A sloping skirt hides the frame at the operator's end of a glass breakout table, and this ear closes the skirt's left corner so that nobody catches a knee or sleeve on an open edge. Taking the lower front corner of the ear's side face, as if it were sharp, as datum, the skirt is 3 mm steel sheet, leans back 24° from the vertical, is 100 mm high and stops 70 mm inboard; the end of the table stands 110 mm behind the datum, the deck's top lies 205.5 mm above it, and the side skirt carries on flush with the ear's outer face. It must survive knocks from people and trolleys, and 40 are made a year.

One piece of 3.04 mm S235 sheet, laser cut and folded once, gives both faces of the corner. It matches the skirt's gauge, so the two can be welded flush and painted together.

The side face ends 108 mm behind the datum, which leaves 2 mm to the end of the table. Its corner is cut away at the fold, so the foot edge itself is 100 mm long. Its front edge follows the skirt's 24° lean, so only 19 mm of width remains at the top. The height of 200 mm ends 5 mm below the deck. At 205 mm only half a millimetre would be left; the felt and the two 22 mm boards that make up the deck vary by more than that, so the ear could stand proud and chip the glass.

The fold runs along the leaning edge and turns a 70 mm flange inward. That flange continues the skirt's face, meets its end, and stiffens the edge that gets knocked. The inside bend radius is 4 mm.

The skirt is only 100 mm high, so the upper 100 mm of the flange's inner edge would stand free before a gap of up to 62 mm, and a sleeve could hook behind it. A plate of the same sheet closes the gap. It is welded behind that edge, square to the flange, and reaches as far back as the side face: 60 mm wide at the skirt's top, 16 mm at the top of the ear. The flange's inner edge is rounded to 2 mm in front; beside the skirt, the weld fills this round and is ground flush.

The model, in build123d:

```python
"""Left skirt ear."""

import math
from build123d import *

T3 = 3.04
NOSE_OUT = 110
NOSE_LEAN = 24
NOSE_H = 100
EAR_H = 200
EAR_W = 70


def tan(angle):
    return math.tan(math.radians(angle))


def bend_radius(t):
    return math.ceil(1.25 * t)


def outline(points):
    """A polygon; a third number rounds that corner."""
    if sum(a[0] * b[1] - a[1] * b[0] for a, b in zip(points, [*points[1:], points[0]])) < 0:
        points = points[::-1]
    with BuildSketch() as sketch:
        Polygon(*[p[:2] for p in points], align=None)
        for x, y, radius in (p for p in points if len(p) == 3):
            fillet(sketch.vertices().sort_by_distance((x, y, 0))[0], radius)
    return sketch.sketch


def tray(plane, points, t, depth, folded, relief=0):
    """A sheet on the plane, its points anticlockwise, with a square flange on each edge listed in folded; the flanges end `relief` short."""
    setback, count = bend_radius(t) + t, len(points)
    ways = [(Vector(*points[(i + 1) % count]) - Vector(*points[i])).normalized() for i in range(count)]
    inset = [setback * (i in folded) for i in range(count)]
    base = [Vector(*points[i]) + (ways[i] * inset[i - 1] - ways[i - 1] * inset[i]) / ways[i - 1].cross(ways[i]).Z for i in range(count)]
    extrude(plane * outline([(p.X, p.Y) for p in base]), amount=t)
    with BuildSketch() as flange:
        with Locations((0, setback)):
            Circle(setback)
            Circle(setback - t, mode=Mode.SUBTRACT)
        Rectangle(setback, setback, align=(Align.MAX, Align.MIN), mode=Mode.INTERSECT)
        with Locations((-setback, setback)):
            Rectangle(t, depth - setback, align=Align.MIN)
    for i in folded:
        start, end = base[i] + ways[i] * (t + relief), base[(i + 1) % count] - ways[i] * (t + relief)
        section = Plane(start, x_dir=(-ways[i].Y, ways[i].X, 0), z_dir=ways[i])
        extrude(plane.location * section.location * flange.sketch, amount=(end - start).length)


EAR_SIDE = [(0, 0), (NOSE_OUT - 2, 0), (NOSE_OUT - 2, EAR_H), (EAR_H * tan(NOSE_LEAN), EAR_H)]
CLOSING_PLATE = [(NOSE_H * tan(NOSE_LEAN) + T3, NOSE_H), (NOSE_OUT - 2, NOSE_H), (NOSE_OUT - 2, EAR_H), (EAR_H * tan(NOSE_LEAN) + T3, EAR_H)]

with BuildPart() as part:
    tray(Plane.YZ, EAR_SIDE, T3, EAR_W, (3,))
    # The flange's inner edge is rounded in front; beside the skirt, the weld fills the round
    fillet(part.edges().sort_by_distance((EAR_W, NOSE_H * tan(NOSE_LEAN), NOSE_H))[0], 2)
    # Welded behind that edge, above the skirt
    extrude(Plane.YZ.offset(EAR_W - T3) * outline(CLOSING_PLATE), amount=T3)

result = part.part
```
